Design the member that passes a gearmotor's push to the lifting shaft of a warehouse robot. The gearmotor's crank has its pin 31 mm from its axis. The pin on the shaft's arm must travel between two end positions, 87.6 mm and 147.5 mm from that same crank axis, and the crank should come close to dead centre at both without having to pass it. Both pins are shoulder screws of 20 mm diameter with 16 mm under the head. They take dry bushes 23 mm outside and 15 mm long. The motor is limited to 560 Nm, which gives a thrust of 560 / 0.031 = 18 kN with the crank square to the member. One is needed per robot, 400 a year.

The length decides how the lift behaves at its ends. At dead centre the arm's pin stands one rod length plus or minus 31 mm from the crank axis. The mean of 87.6 and 147.5 is 117.55, so I make the rod 117.5 mm between eyes. About 1 mm of pin travel is then left before each dead centre.

It is a flat bar of 15 mm S355 plate, laser-cut, with both eyes drilled and reamed in one clamping to hold that length. At 36 mm wide, the body carries 18 kN at 18,000 / (36 x 15) = 33 MPa. The rod is pushed, but it is only 27 times as long as its radius of gyration across the plate, so it is a short strut and buckling does not govern.

The bushes see 18,000 / (20 x 15) = 60 MPa, which dry bronze bushes bear at this slow swing.

Near dead centre the same torque pushes harder. At the 87.6 mm end the rod's line passes only 7 mm from the crank axis, so a lift that jams there puts 560 / 0.007 = 80 kN on the rod. The body bears that at 80,000 / (36 x 15) = 148 MPa, but the bushes would see 80,000 / (20 x 15) = 267 MPa, more than the 250 MPa or so that they stand even at rest. The gearmotor's output bearings take the same push, and they stand only 20 kN at rest. The motor's limit must therefore fall in proportion to that lever, from 560 Nm at 31 mm to 126 Nm at 7 mm, before the lift is run. The thrust then stays at about 18 kN over the whole travel, and the bushes at 60 MPa. The lift rises only 7.6 mm per radian of the crank at that end, so its laden 7.8 kN takes 7,800 x 0.0076 = 59 Nm there before friction, well within the 126 Nm.

CAD program (build123d, mm):

```python
"""Drive rod."""

import math
from collections import namedtuple
from build123d import *

DEBURR = 0.4  # the chamfer on cut edges that a hand meets
MODULE = 3
SHAFT_X = (-240, 90)
LINK = 122
DRIVE_ROD = 117.5
THIN = 15
Pivot = namedtuple("Pivot", "d thread thread_l head head_h bush eye")
LINK_PIVOT, DRIVE_PIVOT = Pivot(16, 12, 18, 24, 11, 18, 16), Pivot(20, 16, 22, 30, 14, 23, 18)  # ISO 7379 screw in an ISO 3547 bush
PIVOT_Z = 58
SWING_Z = 160
SPLINE_PLAY = 0.04
SIDES = (-1, 1)
Z = Vector(0, 0, 1)
CUT = Mode.SUBTRACT
PITCH = {3: 0.5, 4: 0.7, 5: 0.8, 6: 1, 8: 1.25, 10: 1.5, 12: 1.75, 16: 2}
Bore = namedtuple("Bore", "at along d depth how through sink pitch broken", defaults=("drill", True, None, None, False))


def tan(degrees):
    return math.tan(math.radians(degrees))


def polar(r, degrees, about=(0, 0)):
    return about[0] + r * math.cos(math.radians(degrees)), about[1] + r * math.sin(math.radians(degrees))


def level(z):
    return Plane.XY.offset(z)


def broken_d(bore):
    return (bore.sink[0] if bore.sink else bore.d) + 2 * DEBURR


def machine(bores):
    tools = []
    for b in bores:
        mouth = Plane(b.at, z_dir=b.along)
        tools.append(Solid.make_cylinder(b.d / 2, b.depth + 1 + b.through, mouth.offset(-1)))
        if b.how == "tap" and not b.through:
            tools.append(Solid.make_cylinder((b.d - PITCH[b.d]) / 2, b.depth + 2 * PITCH[b.d], mouth))
        if b.how == "ream" and not b.through:
            tools.append(Solid.make_cone(b.d / 2 - 0.1, 0.05, 0.3 * (b.d - 0.3), mouth.offset(b.depth)))
        if isinstance(b.sink, tuple):
            tools.append(Solid.make_cylinder(b.sink[0] / 2, b.sink[1] + 2, mouth.offset(-2)))
        elif b.sink:
            tools.append(Solid.make_cone(b.sink / 2, 1, b.sink / 2 - 1, mouth))
        if b.broken:
            tools.append(Solid.make_cone(broken_d(b) / 2, broken_d(b) / 2 - 1, 1, mouth))
    add(tools, mode=CUT)


def lever(plane, hub, r, eyes, blend=0):
    """A hub of radius r with a tapered arm to each eye (x, y, radius)."""
    with BuildSketch(plane) as s:
        for *eye, small in eyes:
            heading = math.degrees(math.atan2(eye[1] - hub[1], eye[0] - hub[0]))
            open_by = math.degrees(math.acos((r - small) / math.dist(hub, eye)))
            a, b = ([polar(q, heading + k * open_by, c) for k in SIDES] for q, c in ((r, hub), (small, eye)))
            with BuildLine():
                ThreePointArc(a[1], polar(-r, heading, hub), a[0])
                Line(a[0], b[0])
                ThreePointArc(b[0], polar(small, heading, eye), b[1])
                Line(b[1], a[1])
            make_face()
        if blend:
            fillet(s.vertices().sort_by_distance((r, r, 0))[0], blend)
    return s.sketch


def teeth(plane, count, thinner=0, module=MODULE, angle=20, between=None, first=0):
    """Involute teeth with one on +x, which first = 1 leaves out; between: the root and tip radii, if not a gear's."""
    pitch_r = module * count / 2
    base, (root, tip) = pitch_r * math.cos(math.radians(angle)), between or (pitch_r - 1.25 * module, pitch_r + module)

    def half(r):
        roll = math.acos(min(base / r, 1))
        return math.degrees((math.pi * module / 2 - thinner) / (2 * pitch_r) + tan(angle) - math.radians(angle) - math.tan(roll) + roll)

    start = max(base, root)
    radii = [start + (tip - start) * t for t in (0, 0.45, 1)]
    edges = []
    for k in range(first, count):
        at, following = 360 * k / count, 360 * (k + 1 if k + 1 < count else first) / count
        for s in SIDES:
            edges.append(Edge.make_three_point_arc(*[polar(r, at + s * half(r)) for r in radii]))
            if root < base:
                edges.append(Edge.make_line(polar(root, at + s * half(base)), polar(base, at + s * half(base))))
        edges.append(Edge.make_line(polar(tip, at - half(tip)), polar(tip, at + half(tip))))
        edges.append(Edge.make_line(polar(root, at + half(start)), polar(root, following - half(start))))
    return plane * Face(Wire(edges))


def spline_sizes(size):
    """The shaft's root and tip diameters, the hub's bore, and the profile shift in modules."""
    m = size.module
    if size.clip:
        return size.d - 4.5 * m, size.d - 0.04, size.d - 4 * m, 0
    return size.d - 2.2 * m, size.d - 0.2 * m, size.d - 2 * m, (size.d / m - size.teeth - 1.1) / 2


def spline(plane, size, hub=False):
    """The section of a hub's bore, or of a shaft. A size with a clip lacks one tooth, so that hub and shaft go together one way only."""
    root, tip, _, shift = spline_sizes(size)
    thinner = (0 if hub else SPLINE_PLAY) - 2 * shift * size.module * tan(size.angle)
    return teeth(plane, size.teeth, thinner, size.module, size.angle, (root / 2, tip / 2 + size.module / 10), int(bool(size.clip)))


def plate(sketch, t, bores, splined=None):
    """A piece of plate that lies about z = 0."""
    with BuildPart() as p:
        extrude(sketch, t / 2, both=True)
        machine(bores)
        if splined:
            extrude(spline(level(-t), splined, hub=True), 2 * t, Z, mode=CUT)
    return p.part


def across(at, t, d, how="drill", **more):
    return Bore((*at, t / 2), -Z, d, t, how, **more)


LINKS = {"lift": LINK, "tie": SHAFT_X[1] - SHAFT_X[0], "swing": SWING_Z - PIVOT_Z, "drive": DRIVE_ROD}


def link(name):
    pivot = DRIVE_PIVOT if name == "drive" else LINK_PIVOT
    return lever(Plane.XY, (0, 0), pivot.eye, [(LINKS[name], 0, pivot.eye)]), THIN, [across((x, 0), THIN, pivot.bush, "ream", sink=pivot.bush + 1) for x in (0, LINKS[name])]


result = plate(*link('drive'))
```
